An aluminium beam carries a ball screw, and its far end needs closing. Datum: beam end face y = 0, screw axis x = z = 0, in mm.

- Beam end: x -43 to 30, z ±57. M6 threads at x -13 and 20, z -39 and 35. Two 6 mm dowels stand 10 out at x -34, z ±27.
- The screw's bearing, 26 x 8, lies from y 2 to 10. It must be free to shift lengthwise as the 1,160 mm beam warms and cools. The screw's end and its retaining ring run on to y 13.
- A rubber buffer with an M6 stud, 16 long, sits at x 66, z -24, facing the carriage. It can be hit with 1,500 N.
- A sheet guard lies against the plane x 79, with M4 screws at y 9.5, z -44 and 32.
- 12 a year.

This plate holds the bearing in line and stops a runaway carriage. I mill it from 19 mm 6061, 122 x 114 mm, and bore the bearing seat in the same set-up.

The 26 mm seat is 10.3 mm deep, so the bearing has 0.3 mm behind it and 2 mm in front. Aluminium shrinks more than the steel screw, and 0.3 mm covers about 23 K of cooling. A 22 mm hole beyond the seat clears the screw's end and ring but keeps a shoulder.

The buffer sits outside the beam, so a hit prises the plate off. The nearer pair of M6 screws takes 1,500 x 109 x 63 / (30² + 63²) = 2.1 kN, about four fifths of it on the lower one, which M6 bears easily. Their heads are sunk. The dowels set the position, and the guard's M4 threads lie in the edge.

The part in build123d (millimetres):

```python
"""End plate. Here the beam's end face is y = 1560, and the screw's axis x = -275, z = 12; the axes point as in the brief."""

import math
from typing import NamedTuple
from build123d import *

X = Vector(1, 0, 0)
Y = Vector(0, 1, 0)
LOW = (Align.CENTER, Align.CENTER, Align.MIN)
CUT = Mode.SUBTRACT
G18, G14 = 9.73, 13.16  # ISO 228 pipe threads G1/8 and G1/4
PITCH = {3: 0.5, 4: 0.7, 5: 0.8, 6: 1, 8: 1.25, 10: 1.5, 12: 1.75, 16: 2, 24: 1.5, G18: 0.907, G14: 1.337}
CLEARANCE = {3: 3.4, 4: 4.5, 5: 5.5, 6: 6.6, 8: 9, 10: 11}
COUNTERBORE = {3: 6.5, 4: 8.2, 5: 9.8, 6: 11, 8: 15}
SINK = 2.24  # ISO 10642 head diameter over thread diameter
CAP = "ISO4762"
BUTTON = "ISO7380"
FLUSH = "ISO10642"
T34 = 19.05
THIN = 1.52
TIGHT = 0.02
LEAD_IN = 0.4
DOWEL = (6, 20)  # ISO 2338
DOWEL_FITS = (DOWEL[0] - TIGHT, DOWEL[0] + TIGHT)
FIXED_BEARING = (12, 28, 8)
FLOATING_BEARING = (10, 26, 8)
PROUD = 0.3  # a thrust bearing stands so far out of its seat, and its retainer clamps it


class Bolts(NamedTuple):
    """One screwed joint: both pieces take their holes from it, and the assembly its screws."""
    name: str
    d: int
    length: float
    grip: float  # from under the head to the tapped piece
    way: Vector  # the way the screws point
    seats: list  # where the heads bear
    sunk: float = 0  # depth of the counterbore
    head: str = CAP
    washer: float = 0  # its thickness

    def moved(self, frame):
        return self._replace(way=toward(frame, self.way), seats=[spot(frame, s) for s in self.seats])


class Dowels(NamedTuple):
    """Pins that locate two pieces: pressed into the first, a slip fit in the second."""
    name: str
    way: Vector  # from the first piece into the second
    places: list  # on the face between them


def spot(frame, point):
    return (frame * Pos(Vector(point))).position


def toward(frame, way):
    return spot(frame, way) - frame.position


def aim(at, way):
    return Plane(origin=at, z_dir=way).location


def grid(xs, ys, zs):
    return [Vector(x, y, z) for x in xs for y in ys for z in zs]


def about(middle, half):
    return (middle - half, middle + half)


BEAM_X, BEAM_Y, BEAM_Z = (-318, -245), (400, 1560), (-45, 69)
SCREW_X = -275
SCREW_Z = 12
DRIVE_X = (-418, -196)
DRIVE_Y = (BEAM_Y[0] - T34, BEAM_Y[0])
FIXED_Y = DRIVE_Y[0] - PROUD
SCREW_Y = (FIXED_Y + 2 * FIXED_BEARING[2], BEAM_Y[1] + 2)  # the ball screw's shoulders
BUFFER_X = -209
BUFFER_Z = -12
GUARD_Y = (DRIVE_Y[0], BEAM_Y[1] + T34)
END_BOLTS = [Bolts(name, 6, 25, 12, Y * way, grid((-288, -255), [y - 12 * way], (-27, 47)), T34 - 12)
             for name, y, way in (("Drive plate screw", BEAM_Y[0], 1), ("End plate screw", BEAM_Y[1], -1))]
GUARD_BOLTS = Bolts("Guard screw", 4, 10, THIN, -X, grid([DRIVE_X[1] + THIN], (GUARD_Y[0] + T34 / 2, GUARD_Y[1] - T34 / 2), (-32, 44)), head=BUTTON)
END_DOWELS = [Dowels(name, Y * way, grid([-309], [y], about(SCREW_Z, 27))) for name, y, way in (("Drive plate dowel", BEAM_Y[0], -1), ("End plate dowel", BEAM_Y[1], 1))]


def rods(d, starts, way, length, mode=Mode.ADD):
    with Locations(*[aim(s, way) for s in starts]):
        Cylinder(d / 2, length, align=LOW, mode=mode)


def holes(d, starts, way, depth):
    rods(d, starts, way, depth, CUT)


def tap_drill(d, pitch=None):
    return round(d - (pitch or PITCH[d]) + 0.01, 1)


def threads(d, starts, way, depth, pitch=None):
    """Blind tapped holes: the thread, and the tap drill two pitches deeper."""
    holes(d, starts, way, depth)
    holes(tap_drill(d, pitch), starts, way, depth + 2 * (pitch or PITCH[d]))


def seat(d, start, way, depth):
    """A fitting bore with its lead-in."""
    holes(d, [start], way, depth)
    with Locations(aim(start, way)):
        Cone(d / 2 + LEAD_IN, d / 2, LEAD_IN, align=LOW, mode=CUT)


def clear(bolts):
    """The holes that a joint's screws pass through, with their counterbores or countersinks."""
    holes(CLEARANCE[bolts.d], bolts.seats, bolts.way, bolts.grip)
    if bolts.sunk:
        floors = [Vector(s) + bolts.way * bolts.washer for s in bolts.seats]
        holes(2 * bolts.d + 1 if bolts.washer else COUNTERBORE[bolts.d], floors, -bolts.way, bolts.sunk + bolts.washer)
    if bolts.head == FLUSH:
        with Locations(*[aim(s, bolts.way) for s in bolts.seats]):
            Cone(SINK * bolts.d / 2, 0, SINK * bolts.d / 2, align=LOW, mode=CUT)


def tap(bolts, through=0):
    """The tapped holes of a joint: blind, or through a plate of that thickness."""
    starts = [Vector(s) + bolts.way * bolts.grip for s in bolts.seats]
    if through:
        holes(bolts.d, starts, bolts.way, through)
    else:
        threads(bolts.d, starts, bolts.way, math.ceil(bolts.length - bolts.grip + 1.6 * PITCH[bolts.d]))


def slip_holes(dowels):
    holes(DOWEL_FITS[1], dowels.places, dowels.way, DOWEL[1] / 2 + 2)


def across(y):
    """The plane square to Y that a sketch in (x, z) is drawn on; it extrudes toward -Y."""
    return Plane.XZ.offset(-y)


def panel(plane, us, vs, r=0):
    with BuildSketch(plane) as sketch:
        with Locations((sum(us) / 2, sum(vs) / 2)):
            Rectangle(us[1] - us[0], vs[1] - vs[0])
        if r:
            fillet(sketch.vertices(), r)
    return sketch.sketch


def buffer_hole(y):
    holes(6, [(BUFFER_X, y, BUFFER_Z)], Y, T34)


with BuildPart() as part:
    extrude(panel(across(BEAM_Y[1] + T34), (BEAM_X[0], DRIVE_X[1]), BEAM_Z, 3), T34)
    seat(FLOATING_BEARING[1], (SCREW_X, BEAM_Y[1], SCREW_Z), Y, SCREW_Y[1] - BEAM_Y[1] + FLOATING_BEARING[2] + 0.3)  # the 6000 bearing floats in it
    holes(FLOATING_BEARING[1] - 4, [(SCREW_X, BEAM_Y[1], SCREW_Z)], Y, T34)
    clear(END_BOLTS[1])
    slip_holes(END_DOWELS[1])
    tap(GUARD_BOLTS)
    buffer_hole(BEAM_Y[1])

result = part.part
```
